- Keeps a rotary switch knob on the side of a submersible pool vacuum while letting it turn 90°.
- Datum: the seat on the housing, z = 0, on the knob's axis.
- Housing: a round collar, 30 mm across at z = 0 and 29.8 mm at z = 6.6, ending at z = 7. On/off marks lie at 23 mm radius and must stay visible.
- Knob: a shoulder of 12.5 mm radius at z = 7.2; above it the body is 11.2 mm in radius. Its finger bar ends at z = 13 and must stand clear.
- Forces: a spring pushes the knob outward with about 3 N, and a user may pull with 50 N.
- It never has to come off again.
- Sun and chlorinated water.
- 40,000 a year.

A 50 N pull has to pass from the knob's shoulder into the housing. The ring has a lip of 11.45 mm inner radius, which covers the shoulder by 1.05 mm and clears the knob's body by 0.25 mm. The lip sits at z = 7.4, so the knob has 0.2 mm of end play and turns freely.

Nothing behind it needs service from this side, so the ring is glued to the collar. The bore follows the collar's slight taper with about 0.05 mm for the glue. Over some 6 mm of height the joint sees 50 / (π × 30 × 6) = 0.09 MPa.

ASA is used for the sun. The outside is 35 mm across, inside the marks, and carries 36 flutes. At 11 mm high the ring leaves the finger bar 2 mm proud. A core forms the bore up to the lip and the cavity forms the rest, without slides.

CAD program (CadQuery, mm):

```python
"""Knob ring."""

import cadquery as cq

RING_D, RING_H, RING_LIP_Z, RING_FLUTES, NECK_RING_D = 35, 11, 7.4, 36, 30
KNOB_D = 25.4

r, lip = RING_D / 2, KNOB_D / 2 - 1.25
ring = (
    cq.Workplane("XZ")
    .polyline([
        (NECK_RING_D / 2 + 0.4, 0),
        (r, 0),
        (r - 0.8, RING_H - 2.5),
        (r - 3.4, RING_H),
        (lip + 0.8, RING_H),
        (lip, RING_LIP_Z),
        (NECK_RING_D / 2 - 0.07, RING_LIP_Z),
        (NECK_RING_D / 2 + 0.05, 0.4),
    ])
    .close()
    .revolve(360, (0, 0), (0, 1))
)

flute = (
    cq.Workplane(cq.Plane(origin=(r + 0.15, 0, 1.4), xDir=(0, 1, 0), normal=(-0.8, 0, RING_H - 2.5)))
    .circle(1.5 / 2)
    .extrude(RING_H)
)
for k in range(RING_FLUTES):
    ring = ring.cut(flute.rotate((0, 0, 0), (0, 0, 1), k * 360 / RING_FLUTES))

result = ring
```
